Fixed body joining a robot joint's reducer to its motor. Datum: the reducer's rear face, z = 0, rearward positive.

- Reducer: flange bore 140 mm, 3.4 mm deep. Twelve M6 bolts at 30° on a 158 mm circle reach z = 17. Four M4 heads, 7 × 4 mm, stand at 15° + 90° steps on that circle.
- Room in the reducer's cup: 100 mm across, to z = -32.
- Shaft bearing, 65 × 7 mm, from z = -14 to -7; ahead of it a 3 mm high wave spring (540 N), then a 62 × 7 mm shaft seal.
- Stator 115 mm, z = 8 to 33; winding 108 mm across at its front end, from z = 4.5. A 3 mm key pin at radius 57.3, 111°, z = 27 to 33.
- Rear plate at z = 36: 118 mm spigot, 2.5 mm long; six M3 screws on 125 mm from 11°; 3 mm dowel at 56°.
- Outer link bore 170 mm H7.
- Clamped joint carries 762 N m; bearing seat true within 0.014 mm; grease stays in front.
- 300 a year.

Bearing, reducer and rear plate must share one axis within 0.014 mm. So the housing is turned from 7075-T6 with gear pilot, gear face, bearing seat, stator bore and rear spigot bore cut in one chucking, while it is held by a spare length of its boss. At 300 a year a casting would still need all these cuts.

The boss is 76 mm across and reaches 26 mm into the reducer's cup, with 12 mm of air around it. Its wall is 5.5 mm at the bearing. A lip between seal and bearing takes the spring.

The flange is 18 mm thick and tapped right through, so the M6 bolts get 17 mm of thread. 7075 suits threads that users tighten. A 1.5 mm deep O-ring groove inside the bolt circle keeps the grease in.

The stator stops on a shoulder at z = 8. In front of it the bore is 112.5 mm, which leaves about 2 mm round the winding. The seats are masked for anodising.

CAD program (FreeCAD, mm):

```python
"""Motor housing."""

import math

import FreeCAD as App
import Part
from FreeCAD import Vector

EDGE = 0.5  # chamfers and lead-ins
BREAK = 0.3  # seams and hole mouths
ROOT = 0.4  # radius in turned corners
CLOSE_FIT = 0.01  # play of gear pilot and front bearing seat, each turned to its measured mate
MOTOR_BOND = 0.1
DOWEL_GRIP = 0.02
POINT = 140  # drill point angle
PITCH = {1.6: 0.35, 2: 0.4, 2.5: 0.45, 3: 0.5, 4: 0.7, 5: 0.8, 6: 1}  # ISO metric coarse
CORD, GROOVE_W, GROOVE_DEPTH = 2, 2.7, 1.5  # O-ring face grooves, ISO 3601-2
RING_D, MOUNT_PCD, MOUNT_HOLES = 170, 158, 12  # fixed side: h7 pilot, M6
BODY_D = 137
REAR_TURN = 11  # how the rear plate and the stator's key pin are clocked to the flange
RING_FRONT, RING_L, HAT_FLANGE_T = 18, 29, 4
GEAR_L = RING_FRONT + RING_L + HAT_FLANGE_T
HAT_PILOT_D = 140
HOLDERS = 4
HAT_HOLDER_START = 15
HOLDER_SINK_D = 8
HOLDER_SINK = 4.5
PLATE_T = 5.7
SEAT_D = 65  # 6810
LIP_D = 59
SHAFT_SEAL_D, SHAFT_SEAL_W = 62, 7  # ISO 6194
STATOR_D = 115
STACK_L = 25
KEY_R, KEY_ANGLE, KEY_L = 57.3, 100, 6  # a dowel lies half in the housing and half in the stator's notch, behind a tooth
FLANGE_T, HOUSING_L, FLANGE_FILLET = 18, 36, 1
PILOT_L, WALL_BACK, STATOR_FRONT, WINDING_ROOM_D = 2, 1.5, 8, 112.5
BOSS_D, BOSS_L, BOSS_FILLET, BEARING_FLOOR = 76, 26, 5, -17
HOUSING_ORING = 142
SPIGOT_D, SPIGOT_L = 118, 2.5  # H6/k6, drawn home by the rear plate's screws
INNER_PCD = 125
SEAT_SCREWS = 6
SEAT_THREAD_L = 8
DOWEL_D = 3
DOWEL_DEPTH = 6.5
DOWEL_HOLE_D = 3.1
DOWEL_ANGLE = 45
REAM_STOCK, REAM_ROOM = 0.2, 1
GEAR_AT = PLATE_T
HOUSING_AT = GEAR_AT + GEAR_L
STATOR_AT = HOUSING_AT + STATOR_FRONT
KEY_AT = STATOR_AT + STACK_L - KEY_L
SEAT_AT = HOUSING_AT + HOUSING_L
HOUSING_OUTSIDE = [
    (BOSS_D, -BOSS_L, EDGE), (BOSS_D, -PILOT_L, -BOSS_FILLET), (HAT_PILOT_D - CLOSE_FIT, -PILOT_L, EDGE), (HAT_PILOT_D - CLOSE_FIT, 0, -ROOT),
    (RING_D, 0, EDGE), (RING_D, FLANGE_T, EDGE), (BODY_D, FLANGE_T, -FLANGE_FILLET), (BODY_D, HOUSING_L, BREAK)]
HOUSING_INSIDE = [
    (SHAFT_SEAL_D, -BOSS_L, EDGE), (SHAFT_SEAL_D, SHAFT_SEAL_W - BOSS_L, -ROOT), (LIP_D, SHAFT_SEAL_W - BOSS_L, BREAK),
    (LIP_D, BEARING_FLOOR, BREAK), (SEAT_D + CLOSE_FIT, BEARING_FLOOR, -ROOT), (SEAT_D + CLOSE_FIT, WALL_BACK, EDGE),
    (WINDING_ROOM_D, WALL_BACK, -1), (WINDING_ROOM_D, STATOR_FRONT, 0), (STATOR_D + MOTOR_BOND, STATOR_FRONT, -ROOT),
    (STATOR_D + MOTOR_BOND, HOUSING_L - SPIGOT_L - EDGE, EDGE), (SPIGOT_D, HOUSING_L - SPIGOT_L - EDGE, -ROOT), (SPIGOT_D, HOUSING_L, EDGE)]
FRONT, BACK = -1, 1


def polar(radius, angle):
    return radius * math.cos(math.radians(angle)), radius * math.sin(math.radians(angle))


def bolt_circle(pcd, count, start=0):
    return [polar(pcd / 2, start + 360 * k / count) for k in range(count)]


def groove_diameters(oring):
    """Inside and outside of the face groove for an O-ring of that bore."""
    return oring + CORD - GROOVE_W, oring + CORD + GROOVE_W


def drill_depth(size, thread_length):
    return thread_length + 3 * PITCH[size]


def half_section(outside, inside=()):
    """The face that a round piece is revolved from; its chamfered and filleted corners are square."""
    corners = [*outside, *reversed(inside)]
    points = [Vector(d / 2, 0, z) for d, z, _ in corners]
    starts, ends, edges = [], [], []
    for k, (_, _, edge) in enumerate(corners):
        corner = points[k]
        before = (points[k - 1] - corner).normalize()
        after = (points[(k + 1) % len(points)] - corner).normalize()
        starts.append(corner + before * abs(edge))
        ends.append(corner + after * abs(edge))
        if edge < 0:
            middle = corner + (before + after) * (-edge * (1 - math.sqrt(0.5)))
            edges.append(Part.Arc(starts[k], middle, ends[k]).toShape())
        elif edge > 0:
            edges.append(Part.LineSegment(starts[k], ends[k]).toShape())
        else:
            edges.append(None)
    outline = []
    for k, edge in enumerate(edges):
        if edge:
            outline.append(edge)
        outline.append(Part.LineSegment(ends[k], starts[(k + 1) % len(starts)]).toShape())
    return Part.Face(Part.Wire(outline))


def ring_section(bore, outside, front, back):
    return half_section([(outside, front, 0), (outside, back, 0)], [(bore, front, 0), (bore, back, 0)])


def revolved(section):
    return section.revolve(Vector(0, 0, 0), Vector(0, 0, 1), 360)


def on_face(z, side, points):
    """Places on the face at z that looks to the FRONT or to the BACK."""
    return [App.Placement(Vector(x, y, z), App.Rotation(Vector(0, 1, 0), 90 - 90 * side)) for x, y in points]


def hole(*steps, mouth=0, far_mouth=0, blind=False):
    """The room of a stepped hole along -z: (diameter, depth) for each step, with chamfered mouths or a drill's point."""
    wall, top = [], 0
    for d, depth in steps:
        wall += [(d, -top, 0), (d, -depth, 0)]
        top = depth
    first, last = steps[0][0], steps[-1][0]
    if mouth:
        wall[:1] = [(first + 2 * mouth, 0, 0), (first, -mouth, 0)]
    if far_mouth:
        wall[-1:] = [(last, far_mouth - top, 0), (last + 2 * far_mouth, -top, 0)]
    tip = top + (last / 2 / math.tan(math.radians(POINT / 2)) if blind else 0)
    return revolved(half_section([(0, 0, 0), *wall, (0, -tip, 0)]))


def tapped(size, thread_length):
    """The room of a blind tapped hole."""
    return hole((size, thread_length), (size - PITCH[size], drill_depth(size, thread_length)), blind=True)


def dowel_hole():
    """The room of a blind reamed hole."""
    return hole((DOWEL_D - DOWEL_GRIP, DOWEL_DEPTH), (DOWEL_D - REAM_STOCK, DOWEL_DEPTH + REAM_ROOM), mouth=BREAK, blind=True)


def placed(room, places):
    return [room.transformed(place.toMatrix()) for place in places]


MOUNT_POINTS = bolt_circle(MOUNT_PCD, MOUNT_HOLES)
HAT_HOLDER_POINTS = bolt_circle(MOUNT_PCD, HOLDERS, HAT_HOLDER_START)
HOUSING_SEAT_POINTS = bolt_circle(INNER_PCD, SEAT_SCREWS, REAR_TURN)
HOUSING_DOWEL_POINTS = bolt_circle(INNER_PCD, 1, DOWEL_ANGLE + REAR_TURN)
HOUSING_KEY_POINTS = [polar(KEY_R, KEY_ANGLE + REAR_TURN)]

housing = revolved(half_section(HOUSING_OUTSIDE, HOUSING_INSIDE))
housing = housing.cut(revolved(ring_section(*groove_diameters(HOUSING_ORING), 0, GROOVE_DEPTH)))
housing = housing.cut(placed(hole((6, FLANGE_T), mouth=BREAK, far_mouth=EDGE), on_face(0, FRONT, MOUNT_POINTS)))
housing = housing.cut(placed(hole((HOLDER_SINK_D, HOLDER_SINK)), on_face(0, FRONT, HAT_HOLDER_POINTS)))
housing = housing.cut(placed(tapped(3, SEAT_THREAD_L), on_face(HOUSING_L, BACK, HOUSING_SEAT_POINTS)))
housing = housing.cut(placed(dowel_hole(), on_face(HOUSING_L, BACK, HOUSING_DOWEL_POINTS)))
housing = housing.cut(placed(hole((DOWEL_HOLE_D, SEAT_AT - KEY_AT)), on_face(HOUSING_L, BACK, HOUSING_KEY_POINTS)))

result = housing
Part.show(result)
```
